The change-over selector hangs on a hub that swings 32° about the main axis. It is turned by an upright rod, and this part joins rod and hub.

Measure from the main axis and the hub's flat top face, which runs from radius 58 to 100 mm. The hub offers two M8 threads, 15 mm deep, on an 84 mm radius, 18° to each side of the centre line. The rod stands on that line at radius 140 mm. It has an M12 end with a 16 mm shoulder above and a nut below; its threaded end is 27 mm long and the nut 10.8 mm high.

An estimated 13 Nm turns the selector, which is 93 N on the rod, applied 118 mm above this part. Stay inside radius 185 mm, outside radius 50 mm and within 29 mm above the hub. It works in oil at up to 90 °C. We build 300 a year.

The job is to carry a rod 40 mm beyond the hub's edge and hold it upright. A flat plate does that, so it is laser cut from 12.7 mm S235 and drilled; nothing needs a tool of its own.

The side push matters less than the tipping: 93 N x 118 mm = 11 Nm tries to twist the plate. The two screws, 52 mm apart, take it with about 11 / 0.052 = 210 N each. The plate is 80 mm wide at the hub, so it bears well outside the screws, and it narrows to 28 mm at the tip, where only the rod is left to hold.

The rod's hole is 12.2 mm, a close fit on M12, and has about 12 mm of steel beyond it. With 12.7 mm of plate and a 10.8 mm nut, the 27 mm thread still shows 3.5 mm. The screw holes are 8.5 mm.

The part in build123d (millimetres):

```python
"""Throw lever."""

from math import cos, radians, sin
from build123d import *

CUT = Mode.SUBTRACT


def xy(r, angle):
    return r * cos(radians(angle)), r * sin(radians(angle))


ROD_R = 140
THROW_T = 12.7
THROW_BOLTS = [xy(84, -18), xy(84, 18)]


def on(points, z):
    return [Pos(x, y, z) for x, y in points]


def outline(points):
    """A polygon; a third number rounds that corner."""
    with BuildSketch() as sketch:
        Polygon(*[p[:2] for p in points], align=None)
        for u, v, radius in [p for p in points if len(p) == 3]:
            fillet(sketch.vertices().sort_by_distance((u, v, 0))[0], radius)
    return sketch.sketch


def slab(sketch, z0, z1, mode=Mode.ADD, at=Pos(), taper=0):
    way = Plane(at).z_dir * (1 if z1 > z0 else -1)
    faces = [f if f.normal_at().dot(way) > 0 else -f for f in (at * Pos(0, 0, z0) * sketch).faces()]
    extrude(faces, abs(z1 - z0), taper=taper, mode=mode)


def sunk(places, points):
    tool = Solid.revolve((Plane.XZ * outline(points)).face(), 360, Axis.Z)
    add([place * tool for place in places], mode=CUT)


def drilled(places, d, depth, point=False):
    sunk(places, [(0, 0), (d / 2, 0), (d / 2, -depth), (0, -depth - 0.3 * d * point)])


with BuildPart() as p:
    slab(outline([(66, -40, 6), (94, -40, 10), (ROD_R + 18, -14, 10), (ROD_R + 18, 14, 10), (94, 40, 10), (66, 40, 6)]), 0, THROW_T)
    drilled(on(THROW_BOLTS, THROW_T), 8.5, THROW_T)
    drilled(on([(ROD_R, 0)], THROW_T), 12.2, THROW_T)

result = p.part
```
